A drone's wing needs a rib that holds its nose in shape ahead of the main spar, 2,050 mm out from the centreline and square to the spar. Measured forward from the spar's centre, it fits between the spar's front face at 14.5 mm and a strip inside the leading edge at about 101 mm; the skins lie 32 mm above and 20 mm below the chord plane at the spar, and 16 mm above and 12 mm below it at the strip. Two foam webs, 8 mm thick and as high as the wing, cross it at 44 and 84 mm and must run through. Air loads on it are about 60 N. Left and right wings take the same piece, so 80 a year are needed.

With 60 N on a plate some 87 mm long, stiffness against warping matters more than strength. Plywood of 4 mm gives the skins a bonding edge and is cut by laser in one pass, outline and slots together.

The outline stands 0.1 mm inside both skins, for adhesive. Its rear edge is square and lies flat on the spar's web.

Rib and foam webs cross by half laps. The rib's slots are 8.2 mm wide and open upward from about mid-height, so the webs drop in from above once the rib is bonded to the spar. Below the slots 18 mm of plywood remains at the front one and 23 mm at the rear one, which keeps the rib in one piece. A flat plate has no hand, so turning it over serves the other wing.

The model, in FreeCAD:

```python
"""Nose rib 4."""

import math

import FreeCAD as App
import Part
from FreeCAD import Vector

SEAM = 0.09  # half the bond line between an upper and a lower skin
BOND = 0.1  # bond line round ribs, frames and coamings
PLAY = 0.2
APEX_Y, SWEEP = 330, 0.28  # leading edge on the centreline, and its run aft per mm of span
APEX_CHORD, TAPER = 592, 0.09
THICK, CAMBER = 0.125, 0.015  # shares of the chord
TAIL = 0.8
KINK_X, KINK_RUN = 920, 0.25  # inboard of here the trailing edge runs slightly aft toward the root
ROOT_X = 620
BLEND = ((120, 520, 150), (170, 400, 100), (230, 275, 55), (300, 160, 25), (380, 72, 8), (480, 18, 1), (590, 0, 0), (620, 0, 0))
PLY = 4
SPAR_SHARE, SPAR_Z = 0.3, 8
SPAR_Y, SPAR_RUN = APEX_Y - SPAR_SHARE * APEX_CHORD, SWEEP - SPAR_SHARE * TAPER
SPAR_ANGLE = math.degrees(math.atan(SPAR_RUN))
SPAR_COS = math.cos(math.atan(SPAR_RUN))
SPAR_SHEET = 2
JOINER_W = 25
RIB_X = (1030, 1400, 1770, 2050, 2330, 2550, 2810)
WEB, WEB_FROM = 8, 665
WEBS = ((-84, 680, 2320), (48, WEB_FROM, 2320), (90, WEB_FROM, 2320), (132, WEB_FROM, 2190), (176, WEB_FROM, 1760), (226, WEB_FROM, 1820), (48, 2560, 3045),
        (279, WEB_FROM, 1760), (90, 2560, 2800), (-44, 680, 1028), (-44, 1048, 3035))
NOSE_STRIP_DEEP = 16


def fair(rows, s):
    """The rows' values at s, on smooth curves that never overshoot them and run on straight past the ends."""
    k = min(max(sum(row[0] <= s for row in rows) - 1, 0), len(rows) - 2)
    step = rows[k + 1][0] - rows[k][0]
    t = min(max((s - rows[k][0]) / step, 0), 1)
    past = s - rows[k][0] - t * step
    values = []
    for i in range(1, len(rows[0])):
        rates = [(b[i] - a[i]) / (b[0] - a[0]) for a, b in zip(rows, rows[1:])]
        slopes = [rates[0], *(2 * p * q / (p + q) if p * q > 0 else 0 for p, q in zip(rates, rates[1:])), rates[-1]]
        a, b, p, q = rows[k][i], rows[k + 1][i], slopes[k], slopes[k + 1]
        values.append((1 + 2 * t) * (1 - t) ** 2 * a + t * (1 - t) ** 2 * step * p + t * t * (3 - 2 * t) * b + t * t * (t - 1) * step * q + past * (p if past < 0 else q))
    return values


def spread(start, end, count):
    return [start + (end - start) * k / (count - 1) for k in range(count)]


def aerofoil(side, t, chord, thick, camber):
    """Height of the upper (side 1) or lower (side -1) surface at t squared of the chord: NACA thickness on a reflexed mean line."""
    u = t * t
    half = 5 * thick * (0.2969 * t - 0.126 * u - 0.3516 * u**2 + 0.2843 * u**3 - 0.1036 * u**4)
    return chord * (side * half + camber * u * (1 - u) * (0.8 - u) / 0.105) + side * (SEAM + TAIL * u)


def wing(side, x, t):
    """The inner face of the right wing's skin."""
    lead, trail = fair(BLEND, min(x, ROOT_X))
    chord = APEX_CHORD - TAPER * x + lead
    stretch = (trail + KINK_RUN * max(KINK_X - x, 0)) * (max(t * t - 0.35, 0) / 0.65) ** 2
    return Vector(x, APEX_Y - SWEEP * x + lead - chord * t * t - stretch, aerofoil(side, t, chord, THICK, CAMBER))


def wing_share(x, y):
    low, high = 0, 1
    for _ in range(24):
        t = (low + high) / 2
        low, high = (t, high) if wing(1, x, t).y > y else (low, t)
    return t


def wing_height(side, x, y):
    return wing(side, abs(x), wing_share(abs(x), y)).z


def spline(points):
    curve = Part.BSplineCurve()
    curve.interpolate(points)
    return curve.toShape()


def between_skins(place, start, end, thick, count=16):
    """The outline of an upright plate that fills the wing from start to end along the place's x."""
    edges = []
    for side in (1, -1):
        points = []
        for k in spread(0, 1, count):
            s = start + (end - start) * k**1.7
            faces = [place.multVec(Vector(s, 0, w)) for w in (-thick / 2, thick / 2)]
            points.append(Vector(s, side * (min(side * wing_height(side, p.x, p.y) for p in faces) - BOND) - place.Base.z, 0))
        edges.append(points)
    upper, lower = edges
    return Part.Face(Part.Wire([spline(upper), Part.makeLine(upper[-1], lower[-1]), spline(lower), Part.makeLine(lower[0], upper[0])]))


def plate(outline, thick):
    """A flat piece, centred on its middle plane."""
    above = outline.extrude(Vector(0, 0, thick / 2))
    below = outline.extrude(Vector(0, 0, -thick / 2))
    return above.fuse(below).removeSplitter()


SPAR = App.Placement(Vector(0, SPAR_Y, SPAR_Z), App.Rotation(Vector(0, 0, 1), -SPAR_ANGLE))  # x along the right spar
ALONG_X = App.Placement(Vector(0, 0, 0), App.Rotation(Vector(1, 1, 1), 120))  # a piece's z along x
LEAD_EDGE = App.Placement(Vector(0, APEX_Y, 0), App.Rotation(Vector(0, 0, 1), Vector(SWEEP, 1, 0)))  # z forward, square to the right wing's leading edge
SPAR_FACE = JOINER_W / 2 + SPAR_SHEET  # front of the web


def nose_rib_place(x):
    """Square to the spar, so that the rib stands flat on its web."""
    return SPAR * App.Placement(Vector(x / SPAR_COS, 0, -SPAR_Z), App.Rotation()) * ALONG_X


def web_crossings(web):
    """Where a web crosses ribs: the rib's x, and the height at which their half laps meet."""
    aft, start, end = web
    for x in RIB_X:
        along = x / SPAR_COS + max(aft, 0) * SPAR_RUN
        point = SPAR.multVec(Vector(along, -aft, 0))
        if start < x < end:
            yield x, round((wing_height(1, point.x, point.y) + wing_height(-1, point.x, point.y)) / 2)


def web_slots(x):
    """The half laps in a nose rib, open upward."""
    wide = WEB + PLAY
    return [Part.makeBox(wide, 60, 2 * PLY, Vector(-web[0] - wide / 2, z, -PLY)) for web in WEBS if web[0] < 0 for rib_x, z in web_crossings(web) if rib_x == x]


def nose_outline(place, thick):
    """From the nose strip to the spar."""
    reach = 0
    for _ in range(4):
        reach -= LEAD_EDGE.inverse().multVec(place.multVec(Vector(reach, 0, thick / 2))).z + NOSE_STRIP_DEEP + PLAY
    return between_skins(place, reach, SPAR_FACE + BOND / 2, thick)


x = RIB_X[3]

result = plate(nose_outline(nose_rib_place(x), PLY), PLY)
for slot in web_slots(x):
    result = result.cut(slot)

Part.show(result)
```
